A 3 g magnetic sensor must hang at the bottom of a nitrogen vessel, and come out with the vessel's cap. Design what connects the two.

Measure from the cap's lower face, downward. The cap has a 5.1 mm hole running 24 mm up into it; a cross hole for the sealed socket enters this from 16.5 mm up. The sensor has a 5.1 mm hole, 3.5 mm deep, whose floor is at 296 mm. Its wires, a bundle 1.3 mm across, run up to the socket and need protection.

The lowest 100 mm are in liquid nitrogen; the cap is at room temperature. Heat let in this way should stay below 0.02 W. A seat in the vessel holds the sensor sideways but lets it slide. Nothing near the sensor may conduct. 200 a year.

The stem carries almost no load, so heat and magnetic quiet decide. Phenolic laminate conducts neither current nor much heat. A tube of 5 mm with a 1 mm wall has 12.6 mm² of section; over the 196 mm between liquid and cap it lets in 0.4 × 12.6 × 10⁻⁶ × 216/0.196 = 0.006 W.

A solid rod would leave the wires outside, where they would catch in the neck whenever the probe is pulled. The tube's 3 mm bore takes the 1.3 mm bundle with room to thread it.

The length is 310 mm: 296 mm down to the floor of the sensor's hole, and 14 mm up into the cap. The top then ends 2.5 mm below the cross hole, so the wires can turn into the socket. Both ends have 0.05 mm all round for epoxy.

The tube is sawn from stock, and a 1 mm vent is drilled through one wall before the wires go in. Without it, epoxy and the sealed socket would close the bore. If a joint cracks in the cold, liquid nitrogen seeps in, and when the probe is pulled and warms, it grows to some 700 times its volume: from 100 mm of liquid in a closed 310 mm bore, 700 × 100/310 gives over 200 bar, which can burst the tube or shoot the sensor off. The vent lets this gas out. It lies 10 mm below the cap's lower face (286 mm from the stem's lower end), where it stays clear of liquid and epoxy. When the stem cools it shortens, and the sensor slides in its seat.

The model, in CadQuery:

```python
"""Probe stem. z runs up from its lower end, in the sensor; the cap's lower face is at z = 296."""

import cadquery as cq

PROBE_D = 5
PROBE_L = 310
THIN_WALL = 1
STEM_VENT_D, STEM_VENT_Z = 1, 286  # lets out nitrogen that has seeped in; just under the cap, clear of liquid and epoxy


def round_tube(d, wall, length):
    return cq.Workplane("XY").circle(d / 2).circle(d / 2 - wall).extrude(length)


def make_probe_stem():
    stem = round_tube(PROBE_D, THIN_WALL, PROBE_L)
    vent = (
        cq.Workplane("YZ", origin=(0, 0, STEM_VENT_Z))
        .circle(STEM_VENT_D / 2)
        .extrude(PROBE_D)  # from the axis out, through one wall
    )
    return stem.cut(vent)


result = make_probe_stem()
```
